Design the axle that joins a toy robot's drive wheel to its last gear. Distances run along the axle from the gearbox plate's back; the wheel is on the negative side.

- Wheel: acetal, with a hub 6 mm across round a blind bore of 2.92 mm, open at -1.5 and closed at -6.5.
- Bearings: plain plastic bores of 3.15 mm, from -1.2 to 1.6 and from 11.1 to 12.6.
- Gear: acetal, 11.35 mm across its tooth roots, with a 2.92 mm bore from 8.65 to 10.95, chamfered 0.3 mm at 8.65 and pressed on from the positive end. It must stop at exactly 8.65.
- A neighbouring gear of 6.8 mm tip radius turns 9.0 mm away, between 6.4 and 8.3.
- A shell closes the space at 13.3, or at 15.7 straight beyond the axle. The axle's end must be reachable past 12.6, to be backed while the wheel is pressed on.

The wheel carries 3.6 N, and a jam puts 70 mN m through the axle. 200,000 a year.

At 200,000 a year, a stepped pin should be headed from wire, not turned. Soft C10C steel takes the upset in one blow, and nickel plating keeps it from rusting.

Apart from its collar and a knurl under the gear, the shank is 3 mm throughout, so both 2.92 mm bores press on with 0.08 mm of interference. It runs from -6.5, the floor of the wheel's bore, to 12.9, which leaves 0.3 mm standing out of the bearing to be backed.

A collar 0.8 mm thick ends at 8.65 and stops the gear. It is only 3.8 mm across, because the neighbouring gear's teeth pass 2.2 mm from the centre; the gap is 0.3 mm. The gear's chamfer leaves a ring only 0.14 mm wide to stop on, which crushes at about 100 N, so the press must end by stroke, not by force.

Bending is slight. The wheel's 3.6 N acts 3.3 mm outside the bearing, giving 12 N mm and about 4.5 MPa. Both ends are chamfered 0.3 mm to start the presses.

The jam is too much for friction alone at the gear. A smooth shank would have only 2 mm of full bore to hold by. New, it would grip with about 48 MPa and carry 200 mN m at a friction of 0.15; as the acetal relaxes to about a third of that, 68 mN m would be left, just short of the 70. So a straight knurl is rolled on under the gear before plating, from 9.2 to 10.8. Its 20 ridges measure 3.1 mm across, stand 0.05 mm out of the shank and bite into the bore. The jam puts 46 N on their flanks, which are 20 x 0.05 x 1.6 = 1.6 mm² in all. That is 29 MPa, under half of the 65 MPa or so at which acetal yields, even with no help from friction. The wheel's longer bore keeps about 110 mN m and needs no knurl.

The model, in CadQuery:

```python
"""Axle."""

import cadquery as cq

LEAD_IN = 0.3  # chamfer at the axle's ends
POD_X = 45.5
WHEEL_W = 6
WHEEL_X = 41
AXLE_D = 3
GEAR_STEP = 2.25
GEAR_LOW = 1.9
CASE_ROOF = 11.1
AXLE_COLLAR = (3.8, 0.8)  # the axle gear is pressed against it
AXLE_KNURL = (3.1, 9.2, 10.8, 20)  # keeps the gear from slipping: diameter over the ridges, from, to, number of ridges


def gear_z(stage):
    return GEAR_LOW + stage * GEAR_STEP


WHEEL_FLOOR = 1  # of its blind bore, which stops the press
AXLE_SPAN = (WHEEL_X - POD_X - WHEEL_W / 2 + WHEEL_FLOOR, CASE_ROOF + 1.8)  # it stands out of the cover, to be backed when the wheel goes on


def axle_profile():
    r, (start, end), (collar, thick), seat = AXLE_D / 2, AXLE_SPAN, AXLE_COLLAR, gear_z(3)
    return [(0, start), (r - LEAD_IN, start), (r, start + LEAD_IN), (r, seat - thick), (collar / 2, seat - thick), (collar / 2, seat), (r, seat),
            (r, end - LEAD_IN), (r - LEAD_IN, end), (0, end)]


axle = cq.Workplane("XZ").polyline(axle_profile()).close().revolve(360, (0, 0, 0), (0, 1, 0))

across, low, top, ridges = AXLE_KNURL
knurl = (  # square bars sunk in the shank; one corner of each stands out as a ridge
    cq.Workplane("XY", origin=(0, 0, low))
    .polarArray(across / 2 - 0.15, 0, 360, ridges)
    .polygon(4, 2 * 0.15)
    .extrude(top - low)
)

result = axle.union(knurl)
```
